- Carries a thruster's propeller: 3,000 rpm, 1.2 N m at peak, 130 N of thrust either way.
- Datum: front face of the front bearing, aft positive.
- Two bearings of 12 mm bore, at 0 to 6 and 22 to 28; the rear one is fitted from the propeller end.
- The gearbox's output has an 8 mm D-shaped hole, flat 3 mm from the axis, from -22.5 to -7.5.
- Two lip seals for a 10 mm shaft run at 37 to 47.
- The propeller's hub fills 56 to 76, with an 8.2 mm bore. A 3 mm cross pin at 58 drives it; an M6 washer and lock nut, 8.6 mm together, hold it.
- Oil ahead of the seals, sea water behind. 240 a year.

Everything threads on from one end or the other, so the diameters fall away from the middle. A 14.5 mm collar between the bearings takes thrust both ways. The journals beside it are 12.006 mm, a light press fit.

The seal track is 10 mm, so the rear bearing passes over it with 1 mm to spare all round and can't scratch it. 316 resists the sea but is soft under a rubbing lip, so the turned track is ground and hard-chromed. A slim cone down to 8 mm leads the seals on without cutting them.

The front end is 7.96 mm with a flat 2.97 mm from the axis, and enters the gearbox by 11.5 mm. At the propeller a 3.1 mm cross hole takes the pin. At 1.2 N m each side of the pin carries 150 N, and half the thrust adds 65 N at right angles: 163 N together, or 23 MPa. The M6 thread ends at 87 mm, past the nut, and starts from a 2 mm relief so that the washer seats on the hub.

CAD program (build123d, mm):

```python
"""Propeller shaft. z runs aft from the front face of the thruster's can; the brief's datum, the front bearing's front face, is at z = 126."""

import math
from build123d import *

journal_press = 0.006
flat_play = 0.03
thread_relief = (4.6, 2)  # diameter and width behind an M6 thread
wall_z, wall_t = 76, 12  # bulkhead between motor and gearbox
gear_z = wall_z + wall_t
B608, B6901, B6800 = (8, 22, 7), (12, 24, 6), (10, 19, 5)  # bore, outside, width; open bearings of clearance C3
seal_size = (10, 19, 5)
prop_bearings = (126, 148)
hub_z = 182
hub_l = 20
drive_pin, drive_pin_z = (3, 18), hub_z + 2  # the cross pin that carries the propeller's torque and thrust
drive_d = 8
drive_flat = 3
DOWN = (Align.CENTER, Align.CENTER, Align.MAX)
UP = (Align.CENTER, Align.CENTER, Align.MIN)


def polar(r, angle):
    return r * math.cos(math.radians(angle)), r * math.sin(math.radians(angle))


def outline(corners, plane=Plane.XY, radius=0):
    """A face through corners (u, v) or (u, v, corner radius)."""
    spots, runs = [Vector(*c[:2]) for c in corners], []
    for k, corner in enumerate(corners):
        here, r = spots[k], corner[2] if len(corner) > 2 else radius
        back, on = (spots[k - 1] - here).normalized(), (spots[(k + 1) % len(spots)] - here).normalized()
        half = math.radians(back.get_angle(on)) / 2
        leg = r / math.tan(half)
        runs.append([here + back * leg, here + (back + on).normalized() * (r / math.sin(half) - r), here + on * leg] if r else [here])
    edges = []
    for run, after in zip(runs, runs[1:] + runs[:1]):
        if len(run) == 3:
            edges.append(Edge.make_three_point_arc(*run))
        if (after[0] - run[-1]).length > 1e-6:
            edges.append(Edge.make_line(run[-1], after[0]))
    face = Face(Wire(edges))
    return plane * (face if face.normal_at().Z > 0 else -face)


def half_section(*corners):
    """A turned piece's half section, from corners (radius, z)."""
    return outline(corners, Plane.XZ)


def rims(builder, *circles):
    """The circular edges (diameter, z) round the axis."""
    return [e for e in builder.edges().filter_by(GeomType.CIRCLE)
            if any(abs(2 * e.radius - d) < 1e-3 and (e.arc_center - Vector(0, 0, z)).length < 1e-3 for d, z in circles)]


def radial(r, z, angles):
    return [Plane((*polar(r, a), z), x_dir=(0, 0, 1), z_dir=(*polar(1, a), 0)).location for a in angles]


def drilled(d, depth):
    Cylinder(d / 2, depth, align=DOWN, mode=Mode.SUBTRACT)


def tapered(d0, d1, z0, z1):
    with Locations((0, 0, z0)):
        Cone(d0 / 2, d1 / 2, z1 - z0, align=UP)


def stack(*steps):
    """Cylinders (diameter, z0, z1) on the axis."""
    for d, z0, z1 in steps:
        with Locations((0, 0, z0)):
            Cylinder(d / 2, z1 - z0, align=UP)


def flat_on(distance, z0, z1, angle=0):
    """Mills a flat at that distance from the axis."""
    with Locations(radial(distance, (z0 + z1) / 2, [angle])):
        Box(z1 - z0, 60, 20, align=UP, mode=Mode.SUBTRACT)


def relieved(z, way):
    """The groove that an M6 thread runs out in, from its shoulder at z."""
    d, width = thread_relief
    revolve(half_section((d / 2, z), (3, z), (3, z + way * width), (d / 2, z + way * width)), Axis.Z, mode=Mode.SUBTRACT)


rotor_journal, prop_journal, tilt_journal = (bearing[0] + journal_press for bearing in (B608, B6901, B6800))
prop_shaft_ends = (gear_z + 19, hub_z + hub_l + 11)
prop_thread_z = hub_z + hub_l - 0.2
seal_track = (prop_bearings[1] + B6901[2] + 0.5, hub_z - 3.5)  # ground and hard-chromed; the rear bearing passes over it with 1 mm to spare

(start, end), (front, rear) = prop_shaft_ends, prop_bearings
with BuildPart() as shaft:
    stack((drive_d - 0.04, start, prop_thread_z), (prop_journal, front, seal_track[0]), (14.5, front + B6901[2], rear), (seal_size[0], *seal_track), (6, hub_z, end))
    tapered(seal_size[0], drive_d - 0.04, seal_track[1], hub_z - 0.5)
    chamfer(rims(shaft, (drive_d - 0.04, start), (prop_journal, front), (prop_journal, seal_track[0])), 0.4)
    chamfer(rims(shaft, (6, end)), 0.8)
    relieved(prop_thread_z, 1)
    flat_on(drive_flat - flat_play, start - 1, front)
    with Locations(radial(drive_d / 2, drive_pin_z, [0])):
        drilled(drive_pin[0] + 0.1, drive_d)

result = shaft.part
```
